A screw jack lifts a ram and needs a seat on the ram's carriage. All sizes are in mm from the ram's axis, x to the right and y to the rear.

The ram is a 125 mm tube that slides vertically past the seat. The jack's axis is at (77.8, −77.8). Its housing is 92 × 70, turned 45° so that its near short side lies 70 from the ram's axis. It is held from below by M6 screws at (75, −41), (41, −75), (107.5, −68) and (68, −107.5). A 30 mm nut turns on the jack's axis and stands 4 below the housing. The motor's round 90 mm flange lies against the housing's front left long side and hangs 9 below the housing. The seat is welded to the front of a 60 mm square upright, at y 42 from x 115 to 175, with 9 mm corner radii. An 8 × 60 rib supports it from below, from x 160 to 168. The load is 1,000 N down, 2,000 N at peak. The screw must run parallel to the ram. Two a year.

Squareness matters more than strength here, because a tilted jack would bind the screw. So the plate is laser cut from S235, welded on, and only then faced to 12 mm and drilled on the carriage.

At peak the load bends the root with 2,000 N × 120 mm = 240 N m. Alone, the plate's 49 mm wide root would see 204 MPa. The rib's 8 × 60 section takes the same moment at 50 MPa, so the plate relies on it. The load also hangs 86 mm to the side of the rib, and twists the root with 2,000 N × 86 mm = 172 N m. The thin rib hardly resists that, so the plate takes it, at 172,000 / (0.28 × 49 × 12²) = 87 MPa in shear. With the bending this makes √(50² + 3 × 87²) = 159 MPa, below the 235 MPa at which S235 yields.

The twist also tilts the jack, which facing can't prevent. Over the 67 mm from the upright to the housing the plate is about 70 mm wide, and at peak it turns by 172,000 × 67 / (79,000 × 0.3 × 70 × 12³) = 0.004 rad, or 4 mm per metre of screw. At 1,000 N it turns by half of that. So under load the screw doesn't run parallel to the ram, and the plate as drawn misses this need. It must be 25 mm thick, which cuts the tilt at peak to 172,000 × 67 / (79,000 × 0.26 × 70 × 25³) = 0.0005 rad. The added 13 mm go below, so the rib sits lower and the M6 screws grow by as much.

The outline follows the turned housing and then runs back to the upright. On the motor's side it stays 1 mm inside the housing, clear of the flange; welding can shift it by as much, so this edge is checked before the jack goes on, and ground back if need be. Its inner edge is 72 mm from the ram's axis, 9.5 mm clear of the tube. A 36 mm hole leaves 3 mm all round the turning nut, and four 6.6 mm holes take the M6 screws.

The part in FreeCAD (millimetres):

```python
"""Jack plate. Its top is milled square to the ram's guides on the welded carriage. The ram's axis is at x 0, y -135; z is up from the plate's underside."""

import FreeCAD as App
import Part
from FreeCAD import Vector

UP = Vector(0, 0, 1)
SIDES = (-1, 1)
CLEAR = {3: 3.4, 4: 4.5, 5: 5.5, 6: 6.6, 8: 9, 10: 11, 12: 13.5, 16: 17.5}
TUBE_R = 9
RAM_Y = -135
PAD_SEAT = 21
PAD_PLATE_T = 12
UPRIGHT = 60
UPRIGHT_X = 145
BACK_PLATE_Y = -PAD_SEAT - PAD_PLATE_T
CARRIAGE_FRONT = BACK_PLATE_Y - UPRIGHT
SCREW_ANGLE = -45
SCREW_R = 110
JACK_Z = 1905
JACK_X = (-40, 52)
JACK_HALF = 35
NUT_D = 30
JACK_SCREWS = [(x, s * y) for x, y in ((-28, 24), (14, 28)) for s in SIDES]
JACK_PLATE_T = 12


def plate(corners, thickness, holes=()):
    points = [Vector(x, y, 0) for x, y in corners]
    face = Part.Face(Part.makePolygon(points + points[:1]))
    bores = [Part.makeCylinder(d / 2, thickness, Vector(x, y, 0), UP) for d, places in holes for x, y in places]
    return face.extrude(UP * thickness).cut(bores)


JACK = App.Placement(Vector(0, RAM_Y, JACK_Z), App.Rotation(UP, SCREW_ANGLE)) * App.Placement(Vector(SCREW_R, 0, 0), App.Rotation())  # in the carriage


def from_jack(x, y):
    p = JACK.multVec(Vector(x, y, 0))
    return p.x, p.y


inner, outer = UPRIGHT_X - UPRIGHT / 2 + TUBE_R, UPRIGHT_X + UPRIGHT / 2 - 2
corners = [from_jack(JACK_X[0] + 2, 1 - JACK_HALF), from_jack(JACK_X[1], 1 - JACK_HALF), (outer, -190), (outer, CARRIAGE_FRONT), (inner, CARRIAGE_FRONT), from_jack(JACK_X[0] + 2, 2 * JACK_HALF)]

result = plate(corners, JACK_PLATE_T, [(NUT_D + 6, [from_jack(0, 0)]), (CLEAR[6], [from_jack(*p) for p in JACK_SCREWS])])
Part.show(result)
```
